The last wheel of a robot's forearm drive, on the rear end of a hollow shaft that cables pass through. Datum: the shaft's rear face.

- Mating pinion: 12 teeth, module 3, profile shift +0.4, centre distance 153 mm. Its teeth run from 4 mm ahead of the datum to 39 behind. Ratio 7.5:1.
- Torque: 1,320 N·m rated, 3,000 peak, both ways.
- Shaft end: 140.02 mm journal, 90 mm bore, twelve M10 threads on a 116 mm circle.
- A shim, 140 × 170 mm, lies 3.5 mm ahead of the datum. This part must press on it to preload a taper bearing.
- A 90 mm cable sleeve is bonded into the middle.
- Housing wall 6 mm ahead; another wheel 39 mm behind; 141 mm of radius free.
- Runs in oil, which must not reach the cables.
- Our shop can't grind tooth flanks. 1,000 a year.

A ratio of 7.5 on 12 teeth means 90. The pinion's +0.4 shift is matched by −0.4 here, which keeps the centres at 153 and the tip at 273.6 across.

Peak torque puts 3,000 / 0.135 = 22 kN on the teeth. Over 40 mm of face that is 185 MPa, and about 590 at the root with its form factor. That calls for case-hardened 16MnCr5. Each gear's teeth are thinned by 0.015, which gives the pair 0.03 of play. Hardening can leave a ring this size 0.05 or more out of round, and that takes 2 × 0.05 × tan 20° = 0.036, so flanks left as hobbed would bind. They are hobbed with 0.15 a side to spare and ground after hardening by an outside gear shop; ours grinds only the bores.

A recess 3.5 deep centres the wheel on the 140 journal while its rim presses the shim, so the same twelve screws hold the gear and preload the bearing. At 50 kN each they carry 12 × 50 × 0.12 × 0.058 = 4.2 kN·m by friction. Their heads are sunk 11, because the next wheel passes 2 mm behind.

The recess is ground to 140.04 after hardening, and the flanks are ground true to it. It has 0.02 of play on the journal, so the wheel can sit 0.01 off centre, which takes 2 × 0.01 × tan 20° = 0.007 of the teeth's 0.03. At 140.1 the wheel could sit 0.04 off, and that would take 0.029.

A small step round the 90 bore takes an O-ring against the shaft's end, which keeps oil out of the cable way.

The model, in build123d:

```python
"""Axis 4 gear. z runs forward along the shaft, whose rear face, the datum, lies at z = -120."""

import math
from collections import namedtuple
from build123d import *

STOCK = 3  # left on cast faces that are machined
SHIM = 0.5  # chosen on assembly, to preload the taper bearing
O = (0, 0)
CLEAR = {4: 4.5, 5: 5.5, 6: 6.6, 8: 9, 10: 11, 12: 13.5, 16: 17.5, 24: 25}


def spot(axis, at, level):
    u, v = at
    return Vector({"X": (level, u, v), "Y": (u, level, v), "Z": (u, v, level)}[axis[-1]])


def sign(way):
    return -1 if way[0] == "-" else 1


def toward(way):
    return spot(way, O, sign(way))


def seat(way, at=O, level=0, turn=0):
    """Places a piece with its z along way and its x turned from the first cross axis."""
    return Plane(spot(way, at, level), spot(way, polar(1, turn), 0), toward(way)).location


def across(axis, level):
    return {"X": Plane.YZ.offset(level), "Y": Plane.XZ.offset(-level), "Z": Plane.XY.offset(level)}[axis[-1]]


def polar(radius, angle, centre=O):
    return (centre[0] + radius * math.cos(math.radians(angle)), centre[1] + radius * math.sin(math.radians(angle)))


def bolt_circle(diameter, count, start=0, centre=O):
    return [polar(diameter / 2, start + 360 * k / count, centre) for k in range(count)]


def rounded(corners):
    """Outline through corners (u, v) or (u, v, radius)."""
    points, arcs = [Vector(c[0], c[1]) for c in corners], []
    for k, corner in enumerate(corners):
        p, r = points[k], corner[2] if len(corner) > 2 else 0
        a, b = (points[k - 1] - p).normalized(), (points[(k + 1) % len(points)] - p).normalized()
        half = math.radians(a.get_angle(b)) / 2
        arcs.append((p + a * (r / math.tan(half)), p + (a + b).normalized() * (r / math.sin(half) - r), p + b * (r / math.tan(half))) if r else (p,))
    return through(arcs)


def through(arcs):
    edges = []
    for arc, following in zip(arcs, arcs[1:] + arcs[:1]):
        if len(arc) == 3:
            edges.append(Edge.make_three_point_arc(*arc))
        if (following[0] - arc[-1]).length > 1e-6:
            edges.append(Edge.make_line(arc[-1], following[0]))
    return Face(Wire(edges))


def prism(axis, outline, start, end, edges=(0, 0), draft=0):
    """The outline extruded from one level to another, its two rims rounded by edges."""
    plane = across(axis, start)
    with BuildPart() as part:
        with BuildSketch(plane):
            add(outline)
        extrude(amount=spot(axis, O, end - start).dot(plane.z_dir), taper=draft)
        for radius, rim in zip(edges, (0, -1)):
            if radius:
                fillet(part.faces().sort_by(Axis((0, 0, 0), spot(axis, O, end - start)))[rim].edges(), radius)
    return part.part


def spun(axis, profile, at=O):
    """The profile (radius, level, corner radius) revolved about the axis through at."""
    with BuildPart() as part:
        with BuildSketch(Plane.XZ):
            add(rounded(profile))
        revolve(axis=Axis.Z)
    return part.part.moved(seat("+" + axis[-1], at))


Flat = namedtuple("Flat", "name way level outline")
Bore = namedtuple("Bore", "name way at d top floor core lead", defaults=[0, 0])  # core: what is open before; lead: chamfer of a fit
Journal = namedtuple("Journal", "name way at d top floor outer lead", defaults=[1])
Holes = namedtuple("Holes", "name way spots d top depth thread tapped spot_d spot_h reamed", defaults=[0, 0, 0, 0, False])
Groove = namedtuple("Groove", "name way line d top floor")  # along a closed line
Notch = namedtuple("Notch", "name way ends floor")  # a straight 90 degree vee
NOTCH_FLANK = 5


def drilled(name, way, spots, d, top, depth, spot_d=0, spot_h=0, reamed=False):
    return Holes(name, way, spots, d, top, depth, 0, 0, spot_d, spot_h, reamed)


def ring_depth(size):
    """size: an O-ring's bore and cord; it is squeezed by a fifth."""
    return round(0.79 * size[1], 1)


def ring_width(size):
    return math.ceil(size[0] + 2.05 * size[1])


def removed_by(cut):
    s = sign(cut.way)
    if isinstance(cut, Groove):
        return [prism(cut.way, Face(cut.line.offset_2d(cut.d / 2), [cut.line.offset_2d(-cut.d / 2)]), cut.floor, cut.top)]
    if isinstance(cut, Notch):
        a, b = (spot(cut.way, at, cut.floor) for at in cut.ends)
        vee = Plane(a, toward(cut.way), b - a) * rounded([O, (NOTCH_FLANK, -NOTCH_FLANK), (NOTCH_FLANK, NOTCH_FLANK)])
        return [Solid.extrude(vee, b - a) + [Solid.revolve(Face(Wire.make_polygon([p, p + toward(cut.way) * NOTCH_FLANK, p + Vector(vee.vertices().sort_by_distance(a)[-1]) - a])), 360, Axis(p, toward(cut.way))) for p in (a, b)]]
    if isinstance(cut, Flat):
        return [prism(cut.way, cut.outline, cut.level, cut.level + s * (STOCK + 1))]
    r = cut.d / 2
    if isinstance(cut, Bore):
        mouth = [(r, cut.top - s * cut.lead)] * bool(cut.lead) + [(r + cut.lead, cut.top)]
        return [spun(cut.way, [(0, cut.floor), (r, cut.floor), *mouth, (0, cut.top)], cut.at)]
    if isinstance(cut, Journal):
        nose = [(r - cut.lead, cut.top)] + [(r, cut.top - s * cut.lead)] * bool(cut.lead)
        return [spun(cut.way, [(r, cut.floor), (cut.outer / 2, cut.floor), (cut.outer / 2, cut.top), *nose], cut.at)]
    steps = [(0, -cut.depth - 0.6 * r), (r, -cut.depth)]
    steps += [(r, -cut.tapped), (cut.thread / 2, -cut.tapped), (cut.thread / 2, 0)] if cut.thread else [(r, 0)]
    steps += [(cut.spot_d / 2, 0), (cut.spot_d / 2, cut.spot_h), (0, cut.spot_h)] if cut.spot_d else [(0, 0)]
    hole = spun("Z", steps)
    return [hole.moved(seat(cut.way, at, cut.top)) for at in cut.spots]


def machined(blank, cuts):
    with BuildPart() as part:
        add(blank)
        if cuts:
            add([solid for cut in cuts for solid in removed_by(cut)], mode=Mode.SUBTRACT)
    return part.part


def turned(profile, cuts=()):
    return machined(spun("Z", profile), cuts)


def sleeve(bore, outside, start, end, lead=0):
    """Profile of a ring, chamfered outside by lead."""
    r = outside / 2
    rim = [(r - lead, start), (r, start + lead), (r, end - lead), (r - lead, end)] if lead else [(r, start), (r, end)]
    return [(bore / 2, start), *rim, (bore / 2, end)]


Gear = namedtuple("Gear", "module teeth shift")
PRESSURE = math.radians(20)
BACKLASH = 0.015  # off each gear; the mating pinions are graded by tooth thickness to suit their housing's centres, for 0.9 arc minutes at the forearm
GEAR_4 = Gear(3, 90, -0.4)


def tip(gear):
    return gear.module * (gear.teeth / 2 + 1 + gear.shift)


def flank(gear, backlash=BACKLASH):
    """One side of the gap that lies on +x, as (radius, degrees): the root fillet, then the involute."""
    m, pitch_r = gear.module, gear.module * gear.teeth / 2
    nose, base_r = 0.2 * m, pitch_r * math.cos(PRESSURE)
    depth = (1.25 - gear.shift) * m - nose
    land = math.pi * m / 4 + backlash / 2 - 1.25 * m * math.tan(PRESSURE) - nose * math.tan(math.pi / 4 - PRESSURE / 2)
    root = []
    for a in map(math.radians, (90, 60, 40, 27, 20)):
        out, side = pitch_r - depth - nose * math.sin(a), depth / math.tan(a) + nose * math.cos(a)
        root.append((math.hypot(out, side), math.degrees((land - depth / math.tan(a)) / pitch_r + math.atan2(side, out))))
    gap = (math.pi * m / 4 + backlash / 2 - gear.shift * m * math.tan(PRESSURE)) / pitch_r - math.tan(PRESSURE) + PRESSURE
    radii = [root[-1][0] + (tip(gear) - root[-1][0]) * f for f in (0.15, 0.4, 0.7, 1)]
    return root + [(r, math.degrees(gap + math.tan(math.acos(base_r / r)) - math.acos(base_r / r))) for r in radii]


def toothed_outline(gear):
    side, step, edges = flank(gear), 360 / gear.teeth, []
    for k in range(gear.teeth):
        up = [Vector(polar(r, k * step + a)) for r, a in side]
        down = [Vector(polar(r, (k + 1) * step - a)) for r, a in reversed(side)]
        edges += [Edge.make_spline(up), Edge.make_line(up[-1], down[0]), Edge.make_spline(down), Edge.make_line(down[-1], polar(side[0][0], (k + 1) * step + side[0][1]))]
    return Wire(edges)


def hobbed(blank, gear, start, end):
    rim = tip(gear) - 2.25 * gear.module - 0.3
    with BuildPart() as part:
        add(blank)
        add(spun("Z", sleeve(2 * rim, 2 * tip(gear) + 2, start, end)), mode=Mode.SUBTRACT)
        extrude(across("Z", start) * Face(toothed_outline(gear), [Wire.make_circle(rim - 0.1)]), end - start, dir=(0, 0, 1))
    return part.part


Bearing = namedtuple("Bearing", "bore outside width cup")
B32928 = Bearing(140, 190, 32, 25)
REAR_BEARING = -84
TUBE_REAR = -120
GEAR_4_TEETH = (-157, -117)
GEAR_4_PCD, GEAR_4_SEAT = 116, -146
SHIM_4, GEAR_4_RING = REAR_BEARING - B32928.width - SHIM, (96, 2)
AXIS_4_GEAR = [(45, GEAR_4_TEETH[0]), (tip(GEAR_4), GEAR_4_TEETH[0]), (tip(GEAR_4), GEAR_4_TEETH[1]), (79, GEAR_4_TEETH[1]), (79, SHIM_4), (70.02, SHIM_4), (70.02, TUBE_REAR),  # the recess, ground to centre the wheel on the 140.02 journal
               (ring_width(GEAR_4_RING) / 2, TUBE_REAR), *((r, TUBE_REAR - ring_depth(GEAR_4_RING)) for r in (ring_width(GEAR_4_RING) / 2, 45))]
AXIS_4_GEAR_CUTS = [drilled("screw holes", "-Z", bolt_circle(GEAR_4_PCD, 12), CLEAR[10], GEAR_4_SEAT, 27, 17.5, GEAR_4_SEAT - GEAR_4_TEETH[0])]

result = hobbed(turned(AXIS_4_GEAR, AXIS_4_GEAR_CUTS), GEAR_4, *GEAR_4_TEETH)
```
